Design the finned side wall of a sealed oil tank, cooled by still air. Yearly need: 600.

The wall covers a window 980 mm high between two flush steel edges, top and bottom, and must lap each by about 10 mm for a seam weld. It is 1,100 mm long. A 5 mm plate will stand on its outer face, flush with each end. Two upright ribs, 8 mm thick, pass 220 mm either side of the middle, with their inner edges 7 mm out from the steel edges' face. Three 8 mm tie rods will run across the fins' noses, one at mid-height and one flush with the fins' top and bottom each; they sink 0.5 mm into the noses as they are welded. Fins may reach out 420 mm.

Duty:
- shed 3.3 kW with mean oil 48 K above the air (count on 4.7 W/m²K);
- swell by 12.7 litres before the pressure reaches 30 kPa, and draw in again when the oil shrinks in the cold;
- stay tight. A small permanent set at first pressurising is acceptable.

The wall is one strip of 1.5 mm S235, folded from coil on a corrugating line into 24 hollow fins. Each is 350 mm deep and 1,000 mm high with a 6 mm oil gap: 16.8 m² in all, or 16.8 × 48 × 4.7 = 3.8 kW.

The 44 mm pitch leaves 35 mm of air between fins and puts both ribs midway in a gap. Dimples stiffen the strips between fins; they rise to 4.5 mm, under the ribs' 7 mm.

Left free, a 350 mm face would bend far past yield at 30 kPa: 0.03 × 350² / (2 × 1.5²) = 817 MPa. A pressed groove 205 mm from the root, 3 mm deep on each face, meets its opposite for spot welding. The spans of 205 and 145 mm then give about 0.44 litres per kPa, or 13 litres at 30 kPa. Elastic bending at the roots is about 280 MPa, hence a small set; fatigue needs testing.

The grooves at 102 mm are 2 mm deep and stay 2 mm apart, so the faces can also draw in. The fins' ends are pinched shut for welding.

The part in CadQuery (millimetres):

```python
"""Side fin wall."""

import math

import cadquery as cq

TANK_L = 1260
SHEET, OIL_GAP, ROOT_R = 1.5, 6, 1.5
FIN_DEPTH, FIN_H = 350, 1000
SEAM, SEAM_GAP, PINCH = 3, 0.2, 8  # the weld fills what gap the jaws leave
SIDE_FINS = 24
SIDE_PITCH = 44
GROOVE_W, GROOVE_L, GROOVE_TAPER, INNER_GROOVE, OUTER_GROOVE = 42, 740, 70, 102, 205
DIMPLE_D, DIMPLE_H, DIMPLE_TAPER, DIMPLES, DIMPLE_PITCH = 18, 3, 45, 10, 104
GROOVE_DEPTHS = {INNER_GROOVE: 2, OUTER_GROOVE: OIL_GAP / 2}
ROD_D = 8
ROD_SINK = 0.5
ROD_OUT = FIN_DEPTH + ROD_D / 2 - ROD_SINK
ROD_PITCH = (FIN_H - ROD_D) / 2
WING_W = 80
SIDE_WALL_L = TANK_L - 2 * WING_W


def fold_section(gap, skin, z=0):
    """Across one fold: a round nose, two faces and the bends at their roots."""
    half, bend = gap / 2 + skin, ROOT_R + SHEET - skin
    nose_y = FIN_DEPTH - SHEET - gap / 2
    mid = bend * (1 - math.sqrt(0.5))
    return (
        cq.Workplane("XY", origin=(0, 0, z))
        .moveTo(half + bend, skin)
        .threePointArc((half + mid, skin + mid), (half, skin + bend))
        .lineTo(half, nose_y)
        .threePointArc((0, nose_y + half), (-half, nose_y))
        .lineTo(-half, skin + bend)
        .threePointArc((-half - mid, skin + mid), (-half - bend, skin))
        .close()
    )


def fin_form(skin):
    """All within one side of a fin's sheet: skin 0 gives the oil's room, SHEET the outside."""
    seam_z = FIN_H / 2 - SEAM
    wide = fold_section(OIL_GAP, skin, seam_z - PINCH)
    shut = fold_section(SEAM_GAP, skin, seam_z)
    pinch = cq.Solid.makeLoft([wide.val(), shut.val()], True)
    form = fold_section(OIL_GAP, skin).extrude(seam_z - PINCH).union(cq.Workplane(obj=pinch))
    if skin:
        form = form.union(shut.extrude(SEAM))
    form = form.mirror("XY", union=True)
    for side in (-1, 1):
        for y, depth in GROOVE_DEPTHS.items():
            plane = cq.Plane(
                origin=(side * (OIL_GAP / 2 + skin), y, 0), xDir=(0, 0, 1), normal=(-side, 0, 0)
            )
            groove = cq.Workplane(plane).slot2D(GROOVE_L, GROOVE_W).extrude(depth, taper=GROOVE_TAPER)
            form = form.cut(groove)
    return form


length = SIDE_WALL_L
fins = SIDE_FINS
pitch = SIDE_PITCH

wall = cq.Workplane("XZ").rect(length, FIN_H).extrude(-SHEET)
for skin in (SHEET, 0):
    dimples = (
        cq.Workplane("ZX", origin=(0, skin, 0))
        .rarray(DIMPLE_PITCH, pitch, DIMPLES, fins - 1)
        .circle((DIMPLE_D + skin) / 2)
        .extrude(DIMPLE_H, taper=DIMPLE_TAPER)
    )
    fin = fin_form(skin).val()
    folds = cq.Workplane("XY").rarray(pitch, 1, fins, 1).eachpoint(lambda loc: fin.moved(loc))
    if skin:
        wall = wall.union(dimples).union(folds)
    else:
        wall = wall.cut(dimples).cut(folds)

rods = (
    cq.Workplane("YZ")
    .center(ROD_OUT, 0)
    .rarray(1, ROD_PITCH, 1, 3)
    .circle(ROD_D / 2)
    .extrude(length / 2, both=True)
)
result = wall.cut(rods)
```
